A 400 V, 250 A motor contactor breaks each arc in a chute of five steel plates. This part closes the chute's outer end: gas must get out, while plates and flame stay in. A terminal block with live clamps lies beyond it.

Positions are from the seat's centre; front is away from the panel.
- Seat: 21.2 x 21.2 mm with sharp corners, 1.67 mm deep, in a thermoset cover. Nothing may stand proud: the cover slides out past the block.
- Plates: 21 mm wide, 1.2 mm thick, at 3 mm pitch from 7.6 mm behind centre to 5.6 mm in front. Their edges end 0.1 mm below the seat's floor.
- Backing on the terminal block: a cross rib 9.1 to 11.1 mm behind centre, and a post 8 mm wide, 7.6 to 9.6 mm in front.
- It must stay put with the cover off, without extra pieces.
- 180,000 a year.

The part touches arc gas at every opening, so a thermoplastic that melts is ruled out. Vulcanised fibre insulates, is tough enough to be pressed in, and under an arc gives off gas that helps to cool it. One stroke of a hardened punch and die cuts the outline and the slots, and holds the square to 0.05 mm; a steel-rule die, good to about 0.2 mm, would be too coarse for the press fit.

The square is 21.3 mm in a 21.2 mm seat, and this 0.1 mm of interference holds it while it is new. It does not hold it for good: fibre shrinks by 0.5% or more as it dries in a warm contactor, which is 0.1 mm here, and with the cover off the part and its plates could then fall out if nothing else held them. So two drops of epoxy are put on the 1.2 mm ledge along the front of the seat's floor just before the part is pressed in; they hold it by one edge, leave it free to shrink and, lying beneath it, do not stand proud. The press fit holds the part while they set. Corners of 0.5 mm radius keep clear of the seat's sharp ones. At 1.5 mm thick it lies 0.17 mm below the cover's end.

Three slots of 3 x 15 mm let the gas out. They run across the plates, so each of the four 1.8 mm gaps opens into all three, and the strips beside them hold every plate in. Those strips are at least 3 mm wide, twice the thickness. The slots end 7.5 mm from centre, so the rib and the post both back solid fibre.

The part in build123d (millimetres):

```python
"""Arc baffle. Keeps a chute's plates in their slots and its flame off the terminal block."""

from build123d import *

CHAMBER_W = 21.2
BAFFLE_T = 1.5
BAFFLE_TIGHT = 0.1  # holds it while the epoxy under its front edge sets
BAFFLE_SLOT = (3, 15)
BAFFLE_SLOTS = (-6, 0, 6)
NOTCH_R = 0.5
BAFFLE = (CHAMBER_W + BAFFLE_TIGHT,) * 2

with BuildPart() as baffle:
    with BuildSketch():
        RectangleRounded(*BAFFLE, NOTCH_R)
        with Locations(*[(x, 0) for x in BAFFLE_SLOTS]):
            SlotOverall(*BAFFLE_SLOT[::-1], rotation=90, mode=Mode.SUBTRACT)
    extrude(amount=BAFFLE_T)

result = baffle.part
```
